The round base of a palletizing robot needs a cover, split front to rear, and this is its right half; 150 are needed a year. Heights count from the floor face and angles from the front. The cover stands on a ledge at 82 mm round a collar of Ø854 mm, which ends at 108 mm and has M6 threads at 96 mm, at 4° and 140°. The turning column's rim passes above at about 472 mm, and a stop arm sweeps inside to a radius of 390 mm. A stiffening ring, 5 mm thick from 448 mm up, is welded in by five tabs, 34 mm wide, at 30° to 150° in steps of 30°; their tips reach a radius of 429.6 mm. At the rear joint a bundle of eight cables, Ø56 mm, passes at a height of 165 mm into the connector box, which stands close behind the cover there and shields the opening. Dust and hosing are usual.

The half carries no load, so 3 mm mild steel sheet will do, painted once the ring is welded in, as hosing would rust it bare. It is laser cut flat with all its openings and then rolled to an inside radius of 427 mm, which fits the collar. It runs from 82 to 466 mm high and leaves about 6 mm under the turning rim.

Each half stops 0.1° short of the joint plane, so two rolled edges never clash. Two 7 mm holes take the M6 screws with room for the scatter of rolling. The five slots are 48 x 5.4 mm: the 34 mm tabs find their way in although the sheet is curved, and can be welded from outside. At the rear edge a notch 55 mm wide, from 115 to 215 mm high, is half of the cable window. It leaves at least 22 mm round the bundle and stays above the collar.

CAD program (CadQuery, mm):

```python
"""Right drum half."""

import math
import cadquery as cq


def spot(r, angle, at=(0, 0)):
    return (at[0] + r * math.cos(math.radians(angle)), at[1] + r * math.sin(math.radians(angle)))


CLEAR = {4: 4.5, 5: 5.5, 6: 6.6, 8: 9, 10: 11, 12: 13.5, 16: 17.5, 20: 22, 24: 26}
DRUM_R = 430
DRUM_T = 3
DRUM_FOOT = 82
DRUM_TOP = 466
DRUM_SCREW_ANGLES, DRUM_SCREW_Z = (4, 140), 96
DRUM_RING_Z = 448
DRUM_RING_T = 5
DRUM_TABS = (30, 60, 90, 120, 150)
DRUM_SLOT = 48
DRUM_NOTCH = (55, 115, 215)
DRUM_GAP = 0.1


def drum_wall(r, t, start, end, low, high):
    """Rolled sheet with the inner radius r, between two angles and two levels."""
    return (
        cq.Workplane("XZ")
        .moveTo(r, low)
        .rect(t, high - low, centered=False)
        .revolve(end - start, (0, 0), (0, 1))
        .rotate((0, 0, 0), (0, 0, 1), start)
    )


def radial(a, z):
    return cq.Workplane(cq.Plane(origin=(*spot(DRUM_R + 5, a), z), xDir=(*spot(1, a + 90), 0), normal=(*spot(1, a), 0)))


half, low, high = DRUM_NOTCH
part = drum_wall(DRUM_R - DRUM_T, DRUM_T, DRUM_GAP - 180, -DRUM_GAP, DRUM_FOOT, DRUM_TOP)
for a in DRUM_TABS:
    part = part.cut(radial(-a, DRUM_RING_Z + DRUM_RING_T / 2).rect(DRUM_SLOT, DRUM_RING_T + 0.4).extrude(-20))
for a in DRUM_SCREW_ANGLES:
    part = part.cut(radial(-a, DRUM_SCREW_Z).circle(CLEAR[6] / 2 + 0.2).extrude(-20))
part = part.cut(radial(180, (low + high) / 2).rect(2 * half, high - low).extrude(-20))  # the harness passes here

result = part
```
